A cast cable hood on a welding robot has a spare cable port that most customers never use. Design the cover for it.

The port is a 16 mm hole in a flat, painted side wall. Four M4 threads surround it, 60 mm apart along the wall and 18 mm apart in height, centred on the hole; they go through 4 mm of aluminium. The flat round the port measures about 75 × 35 mm. The cover keeps out spatter and fingers and carries no load. A fitter should be able to take it off with one hex key. 600 a year.

Nothing loads this cover, so it can be a flat blank: 1.5 mm DC01, cut by laser, tumbled to take off the sharp edges, and painted.

At 72 × 30 mm it stays within the flat and leaves 6 mm from each hole's centre to the edge. An M4 button head is 7.6 mm across, so it sits wholly on the plate with about 2 mm to spare. The four holes are 4.5 mm, which forgives small errors in the threads' places. Corners have a 3 mm radius. The plate is the same from both sides and either way up, so it can't be fitted wrongly. M4 × 6 screws reach 4.5 mm past the plate and so use all 4 mm of thread in the wall.

The part in CadQuery (millimetres):

```python
"""Hood plate."""

import cadquery as cq

CLEARANCE = {4: 4.5}

HOOD_PLATE, HOOD_SHEET = (72, 30, 3), 1.5  # over a spare port
HOOD_PLATE_SCREWS = [(u, v) for u in (-30, 30) for v in (-9, 9)]

length, width, radius = HOOD_PLATE

plate = (
    cq.Workplane("XY")
    .rect(length, width)
    .extrude(HOOD_SHEET)
    .edges("|Z")
    .fillet(radius)
    .cut(
        cq.Workplane("XY")
        .pushPoints(HOOD_PLATE_SCREWS)
        .circle(CLEARANCE[4] / 2)
        .extrude(HOOD_SHEET)
    )
)

result = plate
```
